Design the cover for a cleaning opening in the flat top of an oil or fuel tank; 40 a year. The opening is 320 x 220 mm with 25 mm corners, in a steel frame 20 mm thick whose rim is 40 mm wide along all four sides, with 25 mm outer corners too. A 2 mm rubber gasket of the same outline lies on the rim. The frame has ten M10 threads: from the opening's centre, at 60 and 180 mm each way along its length on lines 130 mm to either side, and at 180 mm each way on the centre line. Pressure inside stays under 0.1 bar, but a fitter will kneel on it, say 1 kN. It lives outdoors.

Pressure hardly matters here: 0.01 N/mm2 over 320 x 220 mm lifts with 0.7 kN, shared by ten bolts. The knee is the larger load. Taken by a strip 220 wide over the 220 mm span, 1 kN gives 55 Nm and, at 8 mm thick, 23 MPa. What I really want from the 8 mm is a stiff rim, so that the gasket stays pressed in the 120 to 130 mm between bolts.

So it is a flat plate, 400 x 300 mm with 25 mm corners, covering the gasket to its edge. Ten 11 mm holes clear the M10 bolts. Laser-cutting gives outline and holes in one go from S235, with no folding or machining, and paint keeps the rust off. It is symmetric both ways, so it can't be put back wrongly.

The model, in CadQuery:

```python
"""Clean out lid."""

import cadquery as cq

CLEAR = {6: 6.6, 8: 9, 10: 11, 12: 13.5, 16: 17.5, 20: 22, 24: 26}  # ISO 273 medium


def grid(xs, ys):
    return [(x, y) for x in xs for y in ys]


CLEAN_OUT = (160, 110)
CLEAN_OUT_RIM = 40
LID = 8
LID_BOLTS = [*grid((-180, -60, 60, 180), (-130, 130)), *grid((-180, 180), (0,))]


def clean_out(rim):
    x, y = (half + rim for half in CLEAN_OUT)
    return cq.Sketch().rect(2 * x, 2 * y).vertices().fillet(25)


result = (
    cq.Workplane("XY")
    .placeSketch(clean_out(CLEAN_OUT_RIM))
    .extrude(LID)
    .faces(">Z")
    .workplane(origin=(0, 0, LID))
    .pushPoints(LID_BOLTS)
    .hole(CLEAR[10])
)
```
